A folding lever turns the M8 screw that clamps a drill press table to its column. Sizes are from the hinge pin.

- Screw: it ends in a blade 4 mm thick and 12 mm wide, which goes 5.5 mm past the pin and has corners of 4.5 mm radius.
- Hinge pin: a spring pin, 3 mm across and 12 mm long, loose in the blade.
- Rubber grip: 14 mm across, from 16 to 62 mm. Its blind bore is 8.5 mm wide and 39 mm deep.
- The bracket's round wall, 36 mm in radius, blocks a full turn: the screw passes 45 mm beside the column's axis, and the pin is 40 mm out along it. The lever must therefore fold over through 180° for a new pull.
- Hand force: 100 N in the middle of the grip, 39 mm from the pin, in either direction.
- Oil and chips. 5,000 levers a year.

Folding over calls for a fork round the screw's blade. The slot is 4.2 mm wide and open at the top. Its floor lies 7 mm from the pin, while the blade's rounded corners sweep 6.3 mm, so the lever swings freely through 180°.

A pull of 100 N turns the screw with 100 × 39 = 3,900 N mm. That clamps with roughly 3,900 / (0.2 × 8) = 2,400 N.

The same pull pries the fork open. The blade's two edges, 5.7 mm to either side of the pin, bear on opposite cheeks. The edge away from the grip presses with 100 × 33.3 / 11.3 = 295 N, 12.7 mm from the slot's floor. In the worst case that cheek alone takes 295 × 12.7 = 3,750 N mm at its root, where the stress is 3,750 × 2.3 / 34 = 254 MPa. A harder tug could bend soft steel for good, so the C45 is hardened and tempered.

All the rest is round, and is turned from 12 mm bar. The pin sits tight in the fork's 3 mm holes and can't wander out. The stem is 9 mm across, which stretches the grip's bore by 0.5 mm. On the smooth stem that alone doesn't hold the grip in oil: rubber with a modulus of 5 MPa presses with about 0.11 MPa on 1,070 mm², or 118 N, and at a friction of 0.2 a pull of 24 N draws it off. The grip is therefore glued on with cyanoacrylate, which bonds its nitrile rubber to steel and stands oil. Should the hand's whole 100 N pull along the lever, the bond carries 100 / 1,070 = 0.09 MPa, and such a bond bears well over 1 MPa. The finished stem must be free of oil for this: it is degreased, and the grip is pushed home in one stroke and held there until the glue has set.

The part in build123d (millimetres):

```python
"""Lock lever. Hangs from its pin at the origin; hardened, so that the fork doesn't spread."""

from build123d import *

EDGE = 0.5
LOCK_BLADE_T = 4
LEVER_D, LEVER_L, LEVER_FORK, LEVER_NOSE_R, LEVER_PIN_D, LEVER_PLAY = 12, 54, (-7, 6), 2, 3, 0.2
LEVER_GRIP = 16
LEVER_STEM_D = 9  # smooth; the grip is glued on
CUT = Mode.SUBTRACT


def about(middle, size):
    return middle - size / 2, middle + size / 2


def outline(points, plane=Plane.XY):
    """A closed outline; a third number rounds that corner."""
    with BuildSketch(plane) as sketch:
        Polygon(*[p[:2] for p in points], align=None)
        for u, v, r in (p for p in points if len(p) == 3):
            fillet(sketch.vertices().sort_by_distance((u, v, 0))[0], r)
    return sketch.sketch


def turned(points, mode=Mode.ADD):
    """Revolves (radius, z) about z."""
    revolve(outline(points, Plane.XZ), Axis.Z, mode=mode)


def barrel(d, start, end, mode=Mode.ADD):
    way = Vector(end) - Vector(start)
    with Locations(Plane(start, z_dir=way)):
        Cylinder(d / 2, way.length, align=(Align.CENTER, Align.CENTER, Align.MIN), mode=mode)


def block(xs, ys, zs, mode=Mode.ADD):
    with Locations((sum(xs) / 2, sum(ys) / 2, sum(zs) / 2)):
        Box(*(abs(b - a) for a, b in (xs, ys, zs)), mode=mode)


stem, top = LEVER_STEM_D / 2, LEVER_FORK[1]
with BuildPart() as lever:
    turned([(0, -LEVER_L), (stem - EDGE, -LEVER_L), (stem, EDGE - LEVER_L), (stem, -LEVER_GRIP), (LEVER_D / 2, -LEVER_GRIP), (LEVER_D / 2, top, LEVER_NOSE_R), (0, top)])
    block(about(0, LOCK_BLADE_T + LEVER_PLAY), about(0, LEVER_D), LEVER_FORK, CUT)
    barrel(LEVER_PIN_D, (-LEVER_D, 0, 0), (LEVER_D, 0, 0), CUT)

result = lever.part
```
